- Front of a toy robot's sensor head. It closes the shell and holds everything that shows.
- Axes: x across, y up from the head's underside, z forward from the swivel axis; mm.
- Shell opening, rim at z 14.4: a trapezoid 49.4 wide at y 0 and 35 at y 24.7, corners of radius 6, less a 1.4 wall all round.
- Two light rings, 12.3 across, at (±9.1, 12.4). They go in from behind, and their 14.1 flanges stop at z 13.8.
- A decorative mask, 1.4 thick: two discs of 17 round the rings, joined by a waist of 10.2. It has 2 mm pegs at (0, 9.4) and (0, 15.4), and should stand out by 0.1.
- Circuit board: front at z 7.6. Screws, 2.2 x 8, come from the rear at (±18, 7.6), heads seated at z 4.8.
- May be dropped face first from 850 mm.
- 20,000 a year.

I treat this as a plug for the shell's opening: a plate 2.6 mm thick, 0.12 mm clear of the shell all round, with a skirt reaching 2 mm further back to centre it. Its front edge is rounded by 1.9 mm, so a fall on the face does not land on a sharp corner.

It is ABS, injection moulded, with the parting just behind the plate. The mask lies in a recess 1.3 mm deep, which leaves its 1.4 mm thickness 0.1 mm proud and protects its edge from fingernails. Under it 1.3 mm of plate remains. There the ring holes are 12.21 mm, so the rings press in and need no glue. Two 2.15 mm holes locate the mask's pegs. They don't grip them, and the recess is 0.1 mm clear of the mask all round, so the mask is glued to the recess's floor.

Two bosses run back to z 7.6. They clamp the board as well as the shell, and each screw bites 5.2 mm. The lower skirt steps in by 0.5 mm at one spot, where the gate's mark stays clear of the shell.

The part in FreeCAD (millimetres):

```python
"""Head face."""

import math
import FreeCAD as App
import Part
from FreeCAD import Vector

WALL = 1.2
DRAFT = 0.6
TIGHT = 0.09
GATE_L = 2.6
GATE_SUNK = 0.5
PILOT_D = 1.75
BOSS_D = 4.4
PIN_D = 2
HEAD_H = 24.7
HEAD_FOOT = 49.4
HEAD_TOP = 35
HEAD_R = 6
HEAD_WALL = 1.4
FACE_Z, FACE_T, MASK_T, MASK_D, MASK_WAIST = 16.4, 2.6, 1.3, 17, 10.2
EYE_X = 9.1
EYE_Y = 12.4
RING_D = 12.3
SONAR_Z = 7.6
HEAD_SCREWS = [(-18, 7.6), (18, 7.6)]
MASK_PEGS = [(0, EYE_Y - 3), (0, EYE_Y + 3)]


def lean(height, angle=DRAFT):
    return abs(height) * math.tan(math.radians(angle))


def slab(y, length, width, start, end):
    return Part.makeBox(length, width, end - start, Vector(-length / 2, y - width / 2, start))


def screw_boss(x, y, root, tip):
    return Part.makeCone(BOSS_D / 2, BOSS_D / 2 + lean(root - tip), root - tip, Vector(x, y, tip))


def screw_pilot(x, y, tip, depth):
    mouth = Part.makeCone(PILOT_D / 2 + 0.2, PILOT_D / 2, 0.3, Vector(x, y, tip))
    bore = Part.makeCone(PILOT_D / 2, PILOT_D / 2 - 1.3 * lean(depth), depth - 0.3, Vector(x, y, tip + 0.3))
    return mouth.fuse(bore)


def head_plan(inset, z):
    """The head from the front: a trapezoid with round corners."""
    side = math.atan2((HEAD_FOOT - HEAD_TOP) / 2, HEAD_H)
    a = math.degrees(side)
    low, high = HEAD_R, HEAD_H - HEAD_R
    x_low, x_high = [HEAD_FOOT / 2 - y * math.tan(side) - HEAD_R / math.cos(side) for y in (low, high)]
    corners = [
        (x_low, low, -90, a),
        (x_high, high, a, 90),
        (-x_high, high, 90, 180 - a),
        (-x_low, low, 180 - a, 270),
    ]
    arcs = [Part.makeCircle(HEAD_R - inset, Vector(x, y, z), Vector(0, 0, 1), start, end) for x, y, start, end in corners]
    edges = []
    for arc, following in zip(arcs, arcs[1:] + arcs[:1]):
        edges += [arc, Part.makeLine(arc.Vertexes[-1].Point, following.Vertexes[0].Point)]
    return Part.Wire(edges)


def mask_plan(more, z):
    r, waist = MASK_D / 2 + more, MASK_WAIST / 2 + more
    blend = (EYE_X**2 + waist**2 - r**2) / (2 * (r - waist))
    # where the eye circles run into the waist
    x = EYE_X * blend / (r + blend)
    y = (waist + blend) * r / (r + blend)
    points = [
        Vector(x, EYE_Y - y, z),
        Vector(EYE_X + r, EYE_Y, z),
        Vector(x, EYE_Y + y, z),
        Vector(0, EYE_Y + waist, z),
        Vector(-x, EYE_Y + y, z),
        Vector(-EYE_X - r, EYE_Y, z),
        Vector(-x, EYE_Y - y, z),
        Vector(0, EYE_Y - waist, z),
        Vector(x, EYE_Y - y, z),
    ]
    return Part.Wire([Part.Arc(*points[i:i + 3]).toShape() for i in (0, 2, 4, 6)])


EYES = [(-EYE_X, EYE_Y), (EYE_X, EYE_Y)]

back = FACE_Z - FACE_T
plate = Part.Face(head_plan(HEAD_WALL + 0.12, back)).extrude(Vector(0, 0, FACE_T))
plate = plate.makeFillet(1.9, [e for e in plate.Edges if e.CenterOfMass.z > FACE_Z - 0.01])

# skirt
skirt = Part.makeLoft([head_plan(HEAD_WALL + 0.12 + lean(2), back - 2), head_plan(HEAD_WALL + 0.12, back)], True, True)
skirt = skirt.cut(Part.Face(head_plan(HEAD_WALL + WALL, back - 3)).extrude(Vector(0, 0, 4)))
# the skirt steps in at the gate
skirt = skirt.fuse(slab(HEAD_WALL + WALL, GATE_L + 2 * WALL, 2 * GATE_SUNK, back - 2, back))
skirt = skirt.cut(slab(HEAD_WALL + 0.12, GATE_L, 2 * GATE_SUNK, back - 3, back + 1))

bosses = [screw_boss(x, y, back + 0.2, SONAR_Z) for x, y in HEAD_SCREWS]
part = plate.fuse([skirt] + bosses).removeSplitter()

cuts = [screw_pilot(x, y, SONAR_Z, 6) for x, y in HEAD_SCREWS]
cuts.append(Part.Face(mask_plan(0.1, FACE_Z - MASK_T)).extrude(Vector(0, 0, MASK_T + 1)))
for places, d in ((EYES, RING_D - TIGHT), (MASK_PEGS, PIN_D + 0.15)):
    for x, y in places:
        cuts.append(Part.makeCylinder(d / 2, FACE_T + 2, Vector(x, y, back - 1)))
for tool in cuts:
    part = part.cut(tool)

result = part.removeSplitter()
Part.show(result)
```
